The left ear of a gold toy stag is fixed, but children will pull it outward and about 37° back with 70 N. The head offers a socket, on average more than 5 mm deep, that runs square to the middle plane, from 2.5 mm off that plane out to the skin; from its lower front corner, x to the tail and y up, its corners lie at (0, 0), (3.5, 0.2), (6.1, 2.8), (2.3, 7.8) and (0, 7.8), rounded to 1 mm and opened by 0.05 mm all round. Those are its sizes at the inner end; it widens outward by 0.6° a side. An antler crosses 12 mm above that first corner, the maker can't paint, and the yearly need is 200,000.

The pull decides the root. A stalk fills the five-cornered socket and is glued in. Its outline is about 22 mm round, so 5 mm of depth gives 110 mm² of glue, and 70 N is 0.6 MPa. The corners also stop the ear from turning.

ABS bonds well and takes the gold pigment in the resin, so no paint is needed. It is injection moulded.

The leaf is about 22 mm long and 13 mm high, just under the antler. It leans outward 0.8 mm for every millimetre toward the tail. That brings its root to tip line close to the direction of the pull, so the stalk is mostly drawn and hardly bent.

A cup opens outward and leaves a wall of 1.7 mm at its rim. Because the leaf leans, the wall is only 1.3 mm thick at the cup's floor, and about 1.2 mm toward the tip. The stalk has a 2.4 mm core hole from its inner end, which keeps its middle from sinking, and a 0.4 mm chamfer to find the socket. Cup, stalk and hole all lie along the mould's draw. Where the leaf meets the head, it is cut to the head's curve.

CAD program (build123d, mm):

```python
"""Left ear. X runs toward the tail, Y up and Z outward from the middle plane; the socket's lower front corner lies at (-45.4, 142.2)."""

import math
from bisect import bisect
from functools import cache
from itertools import accumulate
from build123d import *

LEFT = 1
DRAFT = 0.7  # of the core hole
SEAM_DRAFT = 2  # of sculpted faces at their parting
PLAY = 0.1  # between the leaf and the head's skin along Z; half of it along X and Y
BORE_DRAFT = 0.6
LEAD_IN = 0.4
OUT = 24  # a Z beyond the flank
BODY = [
    (-88, 130.5),
    (-86.6, 126.8, -87, 133.3, 4.5, 2.2, 2.3, 0.5),
    (-82.7, 121.5, -84, 135.4, 8, 2.2, 2.4, 0.5),
    (-78, 119, -79, 138, 9.5, 2.2, 2.3, 0.5),  # muzzle
    (-73, 119.8, -73.5, 141, 10.5, 2.2, 2.1, 0.48),
    (-69.5, 120.2, -70, 147.5, 12, 2.1, 2, 0.47),
    (-66.5, 120, -65, 154, 13.7, 2, 2.2, 0.5),  # brow
    (-64.4, 119.4, -55.5, 155.5, 14.8, 2, 2.3, 0.52),
    (-63, 118.3, -45.5, 153, 15, 2, 2.2, 0.52),
    (-62.1, 116.9, -37.5, 144, 14.7, 2, 2.1, 0.5),  # throat and poll
    (-61.5, 115, -35, 132, 14, 2, 2, 0.5),
    (-61, 111.5, -34.3, 120.5, 13.5, 2, 2, 0.5),
    (-60.4, 105, -33, 112.5, 13.8, 2.1, 2, 0.48),  # neck
    (-59.6, 96, -31.2, 108, 15.3, 2.1, 2, 0.47),
    (-58.9, 83, -29.2, 105.3, 18.6, 2.2, 2.1, 0.47),
    (-56.3, 68, -27, 103.7, 21, 2.6, 2.3, 0.45),  # chest
    (-48.2, 54.7, -24.5, 102.6, 21.8, 3, 2.4, 0.43),
    (-36, 48.3, -21.5, 101.7, 22.2, 3.6, 2.4, 0.42),  # shoulder
    (-20, 46.7, -15, 100.3, 22.3, 3.8, 2.3, 0.42),
    (-5, 47, -4, 99.6, 22, 3.6, 2.2, 0.42),  # waist
    (10, 46.7, 10, 101.6, 21.8, 3.6, 2.2, 0.45),
    (23, 45.3, 23, 103, 22.5, 4, 2.5, 0.5),
    (35, 45, 35, 99.8, 22.5, 4, 2.6, 0.52),  # haunch
    (44, 49, 43.5, 93, 20.8, 3.2, 2.7, 0.52),
    (49.7, 57.5, 49.3, 84.5, 14, 2.4, 2.4, 0.5),
    (52.5, 69.5),
]
BODY_FOLDS = [
    (-0.7, 1.3, (-43.3, 122), (-40.8, 109.4), (-34.8, 99)),  # neck
    (-0.65, 1.2, (-40.4, 123), (-38.2, 112), (-34, 103.5)),
    (-0.5, 2.5, (-54, 110), (-52.5, 99), (-50, 88)),
    (-0.7, 1.8, (-15, 89), (-9.3, 78), (-7, 62)),  # ribs
    (-0.7, 1.8, (-5, 89), (0.3, 77), (1.5, 59)),
    (-0.7, 2.4, (27, 89), (11.5, 78.5), (6.5, 56)),  # flank
    (0.5, 3, (36, 87), (17, 80), (10, 60)),
    (0.6, 2.2, (-68.5, 142), (-62.5, 148.3), (-53, 146)),  # brow
    (-0.35, 2, (-64, 127), (-57, 135.5), (-45, 137.5)),  # cheek
]
EAR = [
    (-56, 146.5),
    (-54, 143.3, -54, 149.5, 2.8),
    (-49.5, 140.9, -50, 152.6, 4.6),
    (-44, 140.9, -44, 154, 5.2),
    (-39.2, 143.1, -39, 152.9, 4.3),
    (-35.7, 146.2, -35.6, 151.3, 2.6),
    (-33.9, 149.2),
]
EAR_FACE, EAR_WALL, EAR_RIM = (68.1, 0.8, -0.12), 1.7, 0.3
EAR_PEG, EAR_PEG_Z = [(-45.4, 142.2), (-41.9, 142.4), (-39.3, 145), (-43.1, 150), (-45.4, 150)], 2.5  # its stalk, glued deep in the head
EAR_CORE_AT, EAR_CORE_D, EAR_CORE_Z = (-42.8, 145.2), 2.4, 10


def stations(form, count, blunt, closer=()):
    """Even stations along a form, with closer ones at its ends, on one smooth closed curve through its rows and round both tips."""
    rows = [(*r, *(2, 2, 0.5)[len(r) - 5 :]) for r in form[1:-1]]
    first, last = ((*tip, *tip, 0, *near[5:]) for tip, near in ((form[0], rows[0]), (form[-1], rows[-1])))
    loop = [first, *rows, last, *((*r[2:4], *r[:2], -r[4], *r[5:]) for r in rows[::-1])]
    pairs = list(zip(loop, loop[1:] + loop[:1]))
    steps = [math.dist(a[:4], b[:4]) / math.sqrt(2) for a, b in pairs]
    rates = [[(v - u) / h for u, v in zip(a, b)] for (a, b), h in zip(pairs, steps)]
    slopes = rates[:]
    for _ in range(20):
        for k, (g, h) in enumerate(zip(steps[-1:] + steps, steps)):
            slopes[k] = [(3 * (h * p + g * q) - h * a - g * b) / (2 * (g + h)) for p, q, a, b in zip(rates[k - 1], rates[k], slopes[k - 1], slopes[(k + 1) % len(loop)])]
    run, out = [0, *accumulate(steps[: len(rows) + 1])], []
    for i in sorted([*range(count), *closer, *(count - 1 - c for c in closer)]):
        s = blunt[0] + (run[-1] - sum(blunt)) * i / (count - 1)
        k = bisect(run, s) - 1
        h, t = steps[k], (s - run[k]) / steps[k]
        out.append([(1 + 2 * t) * (1 - t) ** 2 * a + t * (1 - t) ** 2 * h * p + t * t * (3 - 2 * t) * b + t * t * (t - 1) * h * q for a, b, p, q in zip(*pairs[k], slopes[k], slopes[k + 1])])
    return out


def arch(row, count, fine=480):
    """Points at even steps over the superellipse that stands on a row's chord."""
    xa, ya, xb, yb, high, full_a, full_b, crest = row
    curve = []
    for k in range(fine + 1):
        c, s = math.cos(k * math.pi / fine), math.sin(k % fine * math.pi / fine)
        n, reach = (full_a, crest) if c > 0 else (full_b, 1 - crest)
        r = (abs(c) ** n + s**n) ** (-1 / n)
        t = crest - c * r * reach
        curve.append((xa + (xb - xa) * t, ya + (yb - ya) * t, high * s * r))
    run = [0, *accumulate(map(math.dist, curve, curve[1:]))]
    spots = [(min(bisect(run, s := run[-1] * k / count), fine) - 1, s) for k in range(count + 1)]
    return [Vector(*(u + (v - u) * (s - run[i]) / (run[i + 1] - run[i]) for u, v in zip(curve[i], curve[i + 1]))) for i, s in spots]


def relief(spot, folds, fine=80):
    """How far the folds lift the skin at a spot; each fades toward its ends."""
    lift = 0
    for depth, width, *bow in folds:
        if math.dist(spot, bow[1]) < 0.6 * math.dist(bow[0], bow[2]):
            off, t = min((math.dist(spot, [(1 - t) * (1 - 2 * t) * a + 4 * t * (1 - t) * m + t * (2 * t - 1) * b for a, m, b in zip(*bow)]), t) for t in (k / fine for k in range(fine + 1)))
            lift += depth * math.exp(-((off / width) ** 2)) * 4 * t * (1 - t)
    return lift


def onto(face, p, way=1):
    """A point at its height over a sloping face (Z at the origin, slope along X, slope along Y)."""
    return Vector(p.X, p.Y, face[0] + face[1] * p.X + face[2] * p.Y + way * p.Z)


def face_plane(face):
    return Plane((0, 0, face[0]), z_dir=(-face[1], -face[2], 1))


def sculpt(form, grid, wall=0, past=0, folds=(), face=(0, 0, 0), way=1, blunt=(0.6, 0.6)):
    """A smooth half body that stands on a face and leaves its mould along Z. With wall it is the room inside, and runs past that face."""
    net = [arch(row, grid[1]) for row in stations(form, grid[0], blunt, () if wall else (0.1, 0.4))]
    lean, up, sections = math.tan(math.radians(SEAM_DRAFT)), Vector(0, 0, 1), []
    for i, row in enumerate(net):
        before, after, points, ways = net[max(i - 1, 0)], net[min(i + 1, len(net) - 1)], [], []
        for j, p in enumerate(row):
            rim = j in (0, grid[1])
            out = (after[j] - before[j]).cross(up if rim else row[j + 1] - row[j - 1]).normalized()
            out *= math.copysign(1, out.dot(p - (row[0] + row[-1]) / 2))
            q = p - out * wall - Vector(out.X, out.Y) * lean * p.Z
            points.append(Vector(q.X, q.Y, -past if rim else q.Z + relief((p.X, p.Y), folds) * math.sqrt(max(out.Z, 0))))
            ways += [up - out * lean] * rim
        if i in (0, len(net) - 1):  # a tip ends in a small flat
            chord, ways = (points[-1] - points[0]).normalized(), [up, up]
            points = [points[0] + chord * (p - points[0]).dot(chord) + up * (p.Z + past) for p in points]
        ways = [ways[0] * (points[1] - points[0]).length, ways[1] * -(points[-1] - points[-2]).length]
        sections.append(Wire([Edge.make_spline([onto(face, p, way) for p in points], [onto((0, *face[1:]), v, way) for v in ways], parameters=list(range(len(points))), scale=False)]))
    skin = Shell.make_loft(sections).face()
    edges = skin.edges().sort_by(SortBy.LENGTH)
    chords = [Edge.make_line(end @ 0, end @ 1) for end in edges[:2]]
    return Solid(Shell([skin, Face(Wire([*edges[2:], *chords])), *(Face(Wire(pair)) for pair in zip(edges, chords))]))


def cushion(form, grid, face, over=1):
    """A form that swells to both sides of a sloping face; over flattens its upper side."""
    half = sculpt(form, grid, blunt=(0.3, 0.3))
    sides = [Matrix([[1, 0, 0, 0], [0, 1, 0, 0], [face[1], face[2], way, face[0]]]) for way in (over, -1)]
    return Solid(Shell([f.transform_geometry(side) for side in sides for f in half.faces() - half.faces().filter_by(Plane.XY)]))


def slant(z0, z1, draft=DRAFT):
    return abs(z1 - z0) * math.tan(math.radians(draft))


def post(at, d, z0, z1, draft=DRAFT):
    base = Plane((*at, z0), z_dir=(0, 0, z1 - z0))
    return Solid.make_cone(d / 2, d / 2 + slant(z0, z1, draft), abs(z1 - z0), base) if draft else Solid.make_cylinder(d / 2, abs(z1 - z0), base)


def prism(outline, z0, z1, draft=DRAFT):
    return Solid.extrude_taper(Pos(0, 0, z0) * outline.face(), (0, 0, z1 - z0), -draft)


def handed(shape, side):
    return shape if side == LEFT else shape.mirror(Plane.XY)


@cache
def skin():
    return sculpt(BODY, (140, 34), folds=BODY_FOLDS, blunt=(0.4, 0.6))


def ear_peg(more, z0, z1):
    with BuildSketch() as outline:
        Polygon(EAR_PEG, align=None)
        fillet(outline.vertices(), 1)
        if more:
            offset(amount=more)
    return prism(outline.sketch, z0, z1, BORE_DRAFT)


@cache
def ear_leaf():
    return cushion(EAR, (22, 12), EAR_FACE, EAR_RIM)


@cache
def ear_cup():
    return sculpt(EAR, (20, 8), EAR_WALL, past=2.5, face=EAR_FACE, way=-1, blunt=(2, 2))


def ear_stalk():
    with BuildPart() as stalk:
        add(ear_peg(0, EAR_PEG_Z, OUT))
        chamfer(stalk.edges().group_by(Axis.Z)[0], LEAD_IN)
        split(bisect_by=face_plane(EAR_FACE).offset(-1.5), keep=Keep.BOTTOM)
        add(post(EAR_CORE_AT, EAR_CORE_D, EAR_CORE_Z, EAR_PEG_Z), mode=Mode.SUBTRACT)
    return stalk.part


@cache
def make_ear(side):
    with BuildPart() as ear:
        add(ear_leaf())
        add(Pos(PLAY / 2, PLAY / 2, PLAY) * skin(), mode=Mode.SUBTRACT)
        add(ear_stalk())
        add(ear_cup(), mode=Mode.SUBTRACT)
    return handed(ear.part, side)


result = make_ear(LEFT)
```
